A racing quadcopter for rental has two propellers that turn clockwise, seen from above. Design that propeller.

- Diameter: seven inches (178 mm). The next disc is 31 mm away.
- It sits on a flat motor seat 13 mm across, over a 5 mm shaft that stands 17 mm above the seat. A flanged nut 10 mm high and 11 mm across clamps it and must fill its thread.
- Duty: 24 N of lift at 21,500 rpm, for about 0.30 N m. Bursts last five seconds.
- Nothing may reach below the motor seat.
- It hits grass and gates often, so it should bend before it shatters. It is a consumable and must be cheap.

Flown outdoors from -10 to +40 °C. 6,000 a year, before spares.

Cheap, tough and twisted in shape: that points to moulding, and polycarbonate bends a long way before it breaks.

The shaft leaves 17 - 10 = 7 mm for the hub. It is solid, 13 mm across to match the seat, with 1 degree of draft. The bore is reamed to 5.03 mm after moulding, because a moulded hole would not centre the blades as well.

There are three blades. Each weighs about 2.3 g with its centre near 40 mm, so at full speed it pulls with 0.0023 x 0.040 x 2,251² = 466 N. The root section of about 31 mm² carries that at 15 MPa. Lift adds bending, so the blades thicken from 1.4 mm at the tip to about 4.2 mm where they flare into the hub.

The trailing edge is 1.2 mm inboard so that the mould fills. It thins to 0.6 mm on the fast outer part, where a blunt edge costs most drag. The tips are raked in an arc.

CAD program (CadQuery, mm):

```python
"""Clockwise propeller."""

import math
import cadquery as cq

PROP_R, BLADES, HUB_D, HUB_H, HUB_BORE, HUB_DRAFT = 178 / 2, 3, 13, 7, 5.03, 1
BLADE_CAMBER, BLADE_NOSE, BLADE_TAIL, BLADE_STATIONS = 0.035, 0.2, 0.75, 12
BLADE_WALL = 1.2  # fills in polycarbonate; the tail tapers below it on the fast outer part
BLADE_ROWS = [  # radius, leading edge (y, z), trailing edge (y, z), thickness, land of the trailing edge; the first rows flare into the solid hub
    (3.4, 5.4, 4.2, -5.3, 3.2, 5.2, 1.2), (7, 5.3, 5.1, -5.1, 2.9, 4.2, 1.2), (11, 6, 6.2, -5.4, 2.2, 3.4, 1.2), (18, 8.6, 7.6, -6.5, 1.3, 2.5, 1.2),
    (26, 11, 8.6, -7.2, 1.1, 2, 1.2), (35, 11.7, 8.8, -7, 1.6, 1.75, 1.2), (46, 11.1, 8.3, -6.2, 2.7, 1.6, 1), (57, 9.9, 7.6, -5.2, 3.6, 1.55, 0.8),
    (68, 8.3, 7, -4.2, 4.2, 1.5, 0.6), (79, 6.5, 6.6, -3.2, 4.7, 1.45, 0.6), (90, 4.4, 6.2, -2.2, 5.1, 1.4, 0.6)]
BLADE_TIP = [(81, 7.2), (86.6, 3.4), (PROP_R, -3.2)]  # the raked tip, an arc


def blade_point(row, u, thick=1):
    """A point of the aerofoil: u runs from the trailing edge on the face (-1) round the nose (0) to the trailing edge on the back (1)."""
    r, lead_y, lead_z, trail_y, trail_z, full, land = row
    chord, aft = lead_y - trail_y, u * u
    middle = lead_z + (trail_z - lead_z) * aft + BLADE_CAMBER * chord * 4 * aft * (1 - aft)
    body = BLADE_WALL + (full - BLADE_WALL) * 2.6 * abs(u) * (1 - aft)  # thickest at a third of the chord
    nose, tail = math.tanh(u * math.sqrt(chord / BLADE_NOSE)), (BLADE_WALL - land) * aft ** (chord / BLADE_TAIL)
    return cq.Vector(r, chord * aft - lead_y, middle + thick * nose * (body - tail) / 2)


stations = [k / BLADE_STATIONS for k in range(-BLADE_STATIONS, BLADE_STATIONS + 1)]
sections = []
for row in BLADE_ROWS:
    aerofoil = cq.Edge.makeSpline([blade_point(row, u) for u in stations], parameters=stations)
    sections.append(cq.Wire.assembleEdges([aerofoil, cq.Edge.makeLine(aerofoil.endPoint(), aerofoil.startPoint())]))

tip = [(x, -y) for x, y in BLADE_TIP]
beyond_tip = (
    cq.Workplane("XY")
    .moveTo(*tip[0])
    .threePointArc(tip[1], tip[2])
    .lineTo(PROP_R + HUB_D, tip[2][1])
    .lineTo(PROP_R + HUB_D, tip[0][1])
    .close()
    .extrude(2 * HUB_H, both=True)
)
blade = cq.Workplane(obj=cq.Solid.makeLoft(sections)).cut(beyond_tip)

propeller = cq.Workplane(
    obj=cq.Solid.makeCone(HUB_D / 2, HUB_D / 2 - HUB_H * math.tan(math.radians(HUB_DRAFT)), HUB_H)
)
for k in range(BLADES):
    propeller = propeller.union(blade.rotate((0, 0, 0), (0, 0, 1), k * 360 / BLADES))
propeller = propeller.cut(cq.Workplane("XY").circle(HUB_BORE / 2).extrude(HUB_H))

result = propeller
```
